A plug-in fan module needs a piece that joins its front section to the inlet side of its fan. Lengths are ahead of the fan's inlet face; the rest is from the fan's axis.

- Fan: 40 mm square, air bore 38, four 3.6 mm holes 32 apart. Four M2.5 screws clamp the piece to it; it must centre itself in those holes.
- Front section: a sheet sleeve 38.4 mm square outside, pushed in from the front until its floor butts on this piece. Its walls end at 1.8.
- Three M3 countersunk screws hold the sleeve, at 5.3: one top centre, one on each side 11.2 below the axis. Rivets flush in the sleeve's sides at 5.7 must be covered.
- Two 0.8 mm leads are laid in from below at 12 right, 17.8 down, where a 2.2 mm notch in the fan's flanges takes them.
- The bay's walls are 20.3 from the axis, its roof 20.4.
- Load: 50 N pull, 55 N push. 100,000 a year.

Between a 38.4 mm sleeve and the bay there is 1.1 mm a side. Galvanised sheet of 0.8 mm makes the outside 40 and leaves 0.3 to slide.

One blank from a progressive die gives a plate with three flanges, top and sides, 9.6 mm deep. That covers the rivets and the screws. There is no floor flange, so a slot in the plate's lower edge stays open and the leads can be laid in instead of threaded.

The plate has the fan's 38 mm opening, cut flat at 17.6 from the axis to keep clear of the bends. Spigots 3.4 mm across and 0.8 high are drawn towards the fan. They centre the piece in the 3.6 mm holes with 0.1 all round and let the M2.5 screws through.

The screw seats are sunk from 5.6 to 4.4 mm, which suits a thin undercut head; a full M3 head would be deeper than the sheet. Notches in the bends and rounded corners finish the blank.

The model, in CadQuery:

```python
"""Collar."""

import cadquery as cq

HALF = 20  # half the width over the sheet metal
T, BEND = 0.8, 0.7  # sheet and inside bend radius
ZONE = T + BEND
FLAT = HALF - ZONE  # where the bends begin
PLAY = 0.1
FAN_PITCH = 32
NOTCH_X = 12
NOTCH_Z = -17.8
NOTCH_D = 2.2
COLLAR_Y, COLLAR_W, OPENING_D = -9.6, 38.2, 38
EDGE_NOTCH_X, EDGE_NOTCH = (-11.7, -6.7), 0.4
SIDE_NOTCHES, TOP_NOTCHES, NOTCH_W = (-12.5, 7), (-7, 7), 1  # notches in the bends
OPENING_FLAT = 17.6  # the air opening keeps clear of the bends
SCREW_Y = -5.3
SIDE_SCREW_Z = -11.2
SCREW_SINK = (5.6, 4.4)
SPIGOT_H, SPIGOT_BORE = 0.8, 2.6  # drawn spigots centre the collar in the fan's holes


def span(plane, u, v, depth, radius):
    """Rounded plate between two pairs of limits."""
    return (
        cq.Workplane(plane)
        .center(sum(u) / 2, sum(v) / 2)
        .rect(abs(u[1] - u[0]), abs(v[1] - v[0]))
        .extrude(depth)
        .edges("|Y" if plane == "XZ" else "|Z")
        .fillet(radius)
    )


def fan_seat():
    """Air opening, notches in the bends, and the open slot for the two leads."""
    opening = (
        cq.Workplane("XZ")
        .circle(OPENING_D / 2)
        .extrude(ZONE)
        .intersect(cq.Workplane("XZ").rect(2 * OPENING_FLAT, 2 * OPENING_FLAT).extrude(ZONE))
    )
    slot = NOTCH_D / 2 + 2 * PLAY  # wider than the fan's notch, so that the leads bear on plastic
    leads = span("XZ", (NOTCH_X - slot, NOTCH_X + slot), (-HALF - slot, NOTCH_Z + slot), ZONE, T)
    side_notches = (
        cq.Workplane("XZ")
        .pushPoints([(x, z) for z in SIDE_NOTCHES for x in (FLAT + ZONE / 2, -FLAT - ZONE / 2)])
        .rect(ZONE, NOTCH_W)
        .extrude(ZONE)
    )
    top_notches = (
        cq.Workplane("XZ")
        .pushPoints([(x, FLAT + ZONE / 2) for x in TOP_NOTCHES])
        .rect(NOTCH_W, ZONE)
        .extrude(ZONE)
    )
    return [opening, leads, side_notches, top_notches]


SCREW_SEATS = [
    cq.Workplane("XY", origin=(0, SCREW_Y, HALF)),
    cq.Workplane("YZ", origin=(HALF, SCREW_Y, SIDE_SCREW_Z)),
    cq.Workplane("ZY", origin=(-HALF, SCREW_Y, SIDE_SCREW_Z)),
]

side = [(FLAT, 0), (FLAT, -ZONE), (COLLAR_W / 2, -2 * ZONE), (COLLAR_W / 2, COLLAR_Y)]
blank = (
    cq.Workplane("XY")
    .polyline([(-u, v) for u, v in side] + side[::-1])
    .close()
    .extrude(HALF)
    .edges("|Z")
    .edges("<Y")
    .fillet(T / 2)
)
flange = (
    cq.Workplane("YZ")
    .moveTo(0, 0)
    .lineTo(0, FLAT)
    .tangentArcPoint((-ZONE, HALF), relative=False)
    .lineTo(COLLAR_Y, HALF)
    .lineTo(COLLAR_Y, HALF - T)
    .lineTo(-ZONE, HALF - T)
    .tangentArcPoint((-T, FLAT), relative=False)
    .lineTo(-T, 0)
    .close()
    .extrude(COLLAR_W / 2, both=True)
    .intersect(blank)
)

collar = span("XZ", (-FLAT, FLAT), (-COLLAR_W / 2, FLAT), T, T)
for angle in (0, 90, -90):
    collar = collar.union(flange.rotate((0, 0, 0), (0, 1, 0), angle))
for cutter in fan_seat():
    collar = collar.cut(cutter)
for seat in SCREW_SEATS:
    collar = collar.copyWorkplane(seat).cskHole(SCREW_SINK[1], SCREW_SINK[0], 90, depth=T)
edge_notch = span("XY", EDGE_NOTCH_X, (COLLAR_Y - T, COLLAR_Y + EDGE_NOTCH), T, T / 2)
collar = collar.cut(edge_notch.translate((0, 0, HALF - T)))

# Drawn collars on the face that lies on the fan
fan_holes = cq.Workplane("ZX").rarray(FAN_PITCH, FAN_PITCH, 2, 2)
collar = collar.union(fan_holes.circle((SPIGOT_BORE + T) / 2).extrude(SPIGOT_H))
fan_holes = cq.Workplane("ZX").rarray(FAN_PITCH, FAN_PITCH, 2, 2)
collar = collar.cut(fan_holes.circle(SPIGOT_BORE / 2).extrude(SPIGOT_H + T, both=True))

result = collar
```
